Eight trays ride round on a wheel and must stay level all the way. Each tray's axle has a 12 mm crank pointing down, and every crank ends in a 4 mm steel pin that stands 6 mm out of it. This part links all eight pins, so that no crank can turn on its own.

It runs on a fixed round boss, 48 mm in diameter and 6 mm long, whose axis lies 12 mm below the wheel's. Seen from the boss's axis, the eight pins are evenly spaced on a 65 mm radius. The part turns with the wheel, at up to 60 degrees a second, and each pin turns in it. There is no lubrication.

Between the wall behind the boss and the cranks there is 6.5 mm. Someone loading samples may press 5 N on a tray's edge, 16 mm from its axle, which puts 5 x 16 / 12 = 7 N on that pin. Yearly need: 150.

The part is one large plain bearing and eight small ones, all dry and lightly loaded, so I cut it from acetal plate and let the material be the bearing.

At 5 mm thick it fits the 6.5 mm space with room to float and stays on the boss. A pin pressing with 7 N on the 4 x 4 mm between the hole's lead-ins gives 0.44 MPa. The bore is 48.3 mm and the pin holes are 4.1. The play lets eight cranks and two offset axes turn together without binding, at the price of a slight rock in the trays.

The outside is 142 mm, which leaves 4 mm beyond the pin holes. Both faces of each hole have a 0.5 mm lead-in, since the ring is pushed over all eight pins at once. The web between bore and holes stays solid. Laser cutting gives the outline, and the pin holes are drilled in a jig.

CAD program (OpenSCAD, mm):

```openscad
// Levelling ring. Turns on the fixed boss and holds all cranks, and so all trays, level.
// Drawn lying flat: z runs along the boss's axis, from the wall toward the cranks, and y points up in the machine.

$fn = 192;

WHEEL_R = 65;
TRAYS = 8;
PIN_D = 4;
LEAD_IN = 0.5;
DISC_D = 142;
RING_T = 5;
ECCENTRIC_D = 48;
TRAY_ANGLES = [for (k = [0 : TRAYS - 1]) 360 / TRAYS * (1.5 - k)];
eps = 0.01;


// A hole for a crank pin through thickness t, with a lead-in at both faces.
module pin_hole(t) {
    r = PIN_D / 2 + 0.05;
    rotate_extrude()
        polygon([
            [0, -eps],
            [r + LEAD_IN + eps, -eps],
            [r, LEAD_IN],
            [r, t - LEAD_IN],
            [r + LEAD_IN + eps, t + eps],
            [0, t + eps]
        ]);
}


// A round plate of thickness t with its bore, and a hole for each crank pin with a lead-in at both faces.
module spoked(t, bore) {
    difference() {
        cylinder(d = DISC_D, h = t);
        translate([0, 0, -eps])
            cylinder(d = bore, h = t + 2 * eps);
        for (a = TRAY_ANGLES)
            translate([WHEEL_R * sin(a), WHEEL_R * cos(a), 0])
                pin_hole(t);
    }
}


spoked(RING_T, ECCENTRIC_D + 0.3);
```
